A stepper motor is bolted to its machine through this part, which also carries the front bearing. Take the stator's front face as zero. Behind it is a 34 H6 bore to centre on; the rotor fills it up to 1.5 mm short of the face. The 22 × 7 mm bearing must end at 7.8 mm, and the machine's plate lies at 8.5 mm, with a 38.1 mm pilot hole 1.6 mm deep and four M4 screws on a 47.14 mm square, driven from the plate's side without nuts. Four M3 screws arrive from behind at (±24.3, ±14.9), reach 7.6 mm in and pull 830 N each. Windings and their insulation stand 5.8 mm high, between 18.9 mm from the axis and flats at 24.9 mm. The bearing carries 189 N sideways and 20 N forwards, and an 8 mm shaft passes through. The outline is the 56.4 mm NEMA 23 square. Yearly need: 100,000.

Aluminium A380, die-cast, gives flange, hub and winding room in one piece and is not magnetic. The lathe then cuts only what must be true: the seat face, a 33.98 mm spigot, 1 mm long, and the 22.01 mm pocket in one holding, then the mounting face and the 38.1 mm pilot.

The pocket is 7.8 mm deep in a bell only 8.5 mm high, so its floor reaches into the pilot. With a 0.5 mm relief that keeps the inner ring free, 1.8 mm of metal remains at the front. The winding room is 6.7 mm deep, 0.9 mm more than the insulation needs.

The flange is 4.8 mm thick and tapped M4, with about 4.4 mm of thread, since nobody can hold nuts. Behind it the corners are notched, so that screw ends run out freely. The M3 holes are tapped through the full 8.5 mm, and the screws use about 7 mm of that. A countersink keeps each thread's first turn from lifting the stator's face.

The part in FreeCAD (millimetres):

```python
"""Front bell."""

from math import cos, pi, radians, tan

import FreeCAD as App
import Part
from FreeCAD import Vector

FRAME = 56.4
CORNER_R = 1.4
SHEET_T, STATOR_SHEETS = 0.5, 67
STACK_L = STATOR_SHEETS * SHEET_T
REAR_H, FRONT_H = 11.5, 8.5
FRONT_Z = REAR_H + STACK_L
TIE_X, TIE_Y, TIE_HOLE = 24.3, 14.9, 3.4  # four tie screws
TIE_D = 3
POLES = 8
BORE_D = 34
SHOE_R = 19
CORE_SHEETS = 26
MAGNET_T = 4
CORE_L = CORE_SHEETS * SHEET_T
ROTOR_L = 2 * CORE_L + MAGNET_T
ROTOR_Z = REAR_H + 2  # 1 clear of the rear spigot and 0.5 of the front one
BEARING_D = 22
BEARING_W = 7
SPACER_L = 2.3
FRONT_BEARING_Z = ROTOR_Z + ROTOR_L + SPACER_L
BORE_CHAMFER = 0.3
FLANGE_T, FLANGE_R, NOTCH = 4.8, 4, 9.7
MOUNT_PITCH, MOUNT_D, MOUNT_SINK = 47.14, 4, 4.4  # NEMA 23 pattern, in its variant tapped M4
SPOT_D, SPOT_DEPTH = 5.8, 0.15  # cast round each hole, behind the flange
PILOT_D, PILOT_H = 38.1, 1.6  # NEMA 23 pilot
DRAFT, CORE_DRAFT, STOCK, EDGE_R, ROOT_R = 1.5, 3, 0.4, 0.6, 0.8
RECESS_R, RECESS_CORNER, FLOOR_T, FRONT_FLOOR_T = 25.3, 2.4, 2.2, 1.8
SPIGOT_D, SPIGOT_H, SHOULDER = BORE_D - 0.02, 1, 0.4  # centres the bell in the stator
POCKET_D, RELIEF_D, RELIEF_H, SHAFT_HOLE = BEARING_D + 0.01, 16, 0.5, 9  # pocket in the middle of H7
FRONT_POCKET = FRONT_BEARING_Z + BEARING_W - FRONT_Z
TIES = [(sx * TIE_X, sy * TIE_Y) for sx in (-1, 1) for sy in (-1, 1)]
MOUNTS = [(sx * MOUNT_PITCH / 2, sy * MOUNT_PITCH / 2) for sx in (-1, 1) for sy in (-1, 1)]
ORIGIN, X, Z = Vector(0, 0, 0), Vector(1, 0, 0), Vector(0, 0, 1)


def polygon_face(points):
    return Part.Face(Part.makePolygon(points + points[:1]))


def turned(points):
    """A section of (radius, z) points, revolved about the shaft's axis."""
    return polygon_face([Vector(r, 0, z) for r, z in points]).revolve(ORIGIN, Z, 360)


def drafted_prism(sides, flat_r, corner_r, height, draft):
    """A regular prism with rounded corners, narrowing upwards from z = 0; flat_r is its inscribed radius."""
    step = 360 / sides
    inner = flat_r - corner_r
    half_side = inner * tan(pi / sides)
    corner = Vector(inner, half_side, 0)

    # the drafted rim: one section, drawn along each side and swung round each corner
    section = polygon_face([
        corner,
        Vector(flat_r, half_side, 0),
        Vector(flat_r - height * tan(radians(draft)), half_side, height),
        Vector(inner, half_side, height),
    ])
    side = section.extrude(Vector(0, -2 * half_side, 0))
    rounding = section.revolve(corner, Z, step)
    rim = [part.rotated(ORIGIN, Z, i * step) for i in range(sides) for part in (side, rounding)]

    corner_dist = inner / cos(pi / sides)
    core = polygon_face([
        App.Rotation(Z, (i + 0.5) * step).multVec(Vector(corner_dist, 0, 0)) for i in range(sides)
    ]).extrude(Vector(0, 0, height))
    return core.multiFuse(rim).removeSplitter()


def edges_at(shape, z):
    """The edges that lie at one height."""
    return [e for e in shape.Edges if all(abs(v.Z - z) < 0.01 for v in e.Vertexes)]


def bell_hub(height):
    """The cast hub, from the spigot's end into the floor."""
    r, end = BORE_D / 2 + STOCK, height - FLOOR_T / 2
    root_r = r + (end + SPIGOT_H) * tan(radians(CORE_DRAFT))
    return turned([(0, -SPIGOT_H), (r, -SPIGOT_H), (root_r, end), (0, end)])


def coil_recess(height, floor):
    """The room for the end turns between wall and hub."""
    recess = drafted_prism(POLES, RECESS_R, RECESS_CORNER, height - floor + STOCK, CORE_DRAFT)
    recess = recess.translated(Vector(0, 0, -STOCK)).cut(bell_hub(height))
    return recess.makeFillet(ROOT_R, edges_at(recess, height - floor))


def cored_pocket(depth, top):
    """The bearing pocket as cast, with the relief for the inner ring and the shaft's hole."""
    mouth, floor, relief = -SPIGOT_H, depth - STOCK, depth + RELIEF_H
    slope, r = tan(radians(CORE_DRAFT)), BEARING_D / 2 - STOCK
    return turned([
        (0, mouth), (r, mouth), (r - (floor - mouth) * slope, floor), (RELIEF_D / 2 + STOCK, floor), (RELIEF_D / 2, relief),
        (SHAFT_HOLE / 2 + (top - relief) * slope, relief), (SHAFT_HOLE / 2, top), (0, top),
    ])


def seat_cut(depth):
    """What the lathe takes in one holding: seat face, spigot and bearing pocket."""
    clear, run_out = -2 * SPIGOT_H, SHOE_R
    return turned([
        (0, clear), (FRAME, clear), (FRAME, 0), (run_out, 0), (run_out, SHOULDER), (SPIGOT_D / 2, SHOULDER),
        (SPIGOT_D / 2, BORE_CHAMFER - SPIGOT_H), (SPIGOT_D / 2 - BORE_CHAMFER, -SPIGOT_H),
        (POCKET_D / 2 + BORE_CHAMFER, -SPIGOT_H), (POCKET_D / 2, BORE_CHAMFER - SPIGOT_H),
        (POCKET_D / 2, depth), (0, depth),
    ])


def front_casting():
    # the notches under the flange's corners widen towards the stator
    spread = FLANGE_T * tan(radians(CORE_DRAFT))
    notch = drafted_prism(4, NOTCH + spread, CORNER_R + spread, FLANGE_T, CORE_DRAFT)
    notch = notch.makeFillet(ROOT_R, edges_at(notch, FLANGE_T))
    notch = notch.translated(Vector(FRAME / 2, FRAME / 2, FRONT_H - 2 * FLANGE_T))

    # drawn with the flange's face down, then turned over
    bell = drafted_prism(4, FRAME / 2, FLANGE_R, FRONT_H + 2 * STOCK, DRAFT)
    bell = bell.makeFillet(EDGE_R + STOCK, edges_at(bell, 0))
    bell = bell.rotated(ORIGIN, X, 180).translated(Vector(0, 0, FRONT_H + STOCK))
    for i in range(4):
        bell = bell.cut(notch.rotated(ORIGIN, Z, 90 * i))

    # the outer corner of each ear; the fillet runs on down the notch's sides
    ear_z, corner = FRONT_H - FLANGE_T, FRAME / 2 - FLANGE_R
    ear_edges = [
        e for e in edges_at(bell, ear_z)
        if min(abs(e.CenterOfMass.x), abs(e.CenterOfMass.y)) > corner
    ]
    bell = bell.makeFillet(EDGE_R, ear_edges)

    spot_end_r = SPOT_D / 2 - SPOT_DEPTH * tan(radians(10 * CORE_DRAFT))
    for x, y in MOUNTS:
        bell = bell.cut(Part.makeCone(SPOT_D / 2, spot_end_r, SPOT_DEPTH, Vector(x, y, ear_z)))

    pilot = Part.makeCylinder(PILOT_D / 2 + STOCK, PILOT_H, Vector(0, 0, FRONT_H))
    return (
        bell.fuse(pilot)
        .fuse(bell_hub(FRONT_H))
        .cut(coil_recess(FRONT_H, FRONT_FLOOR_T))
        .cut(cored_pocket(FRONT_POCKET, FRONT_H + PILOT_H))
    )


def countersunk_hole(x, y, z, d, sink_d):
    """A drill with a 90 degree countersink, going up from z."""
    base = Vector(x, y, z)
    drill = Part.makeCylinder(d / 2, FRONT_H + PILOT_H, base)
    return drill.fuse(Part.makeCone(sink_d / 2, 0, sink_d / 2, base))


top = FRONT_H + PILOT_H
pilot_cut = turned([
    (PILOT_D / 2, FRONT_H), (FRAME, FRONT_H), (FRAME, top), (PILOT_D / 2 - BORE_CHAMFER, top), (PILOT_D / 2, top - BORE_CHAMFER),
])
bell = front_casting().cut(seat_cut(FRONT_POCKET)).cut(pilot_cut)

# both sets of holes are sunk from the stator's side
for x, y in TIES:
    bell = bell.cut(countersunk_hole(x, y, 0, TIE_D, TIE_HOLE))
for x, y in MOUNTS:
    bell = bell.cut(countersunk_hole(x, y, FRONT_H - FLANGE_T + SPOT_DEPTH, MOUNT_D, MOUNT_SINK))

result = bell.removeSplitter()
Part.show(result)
```
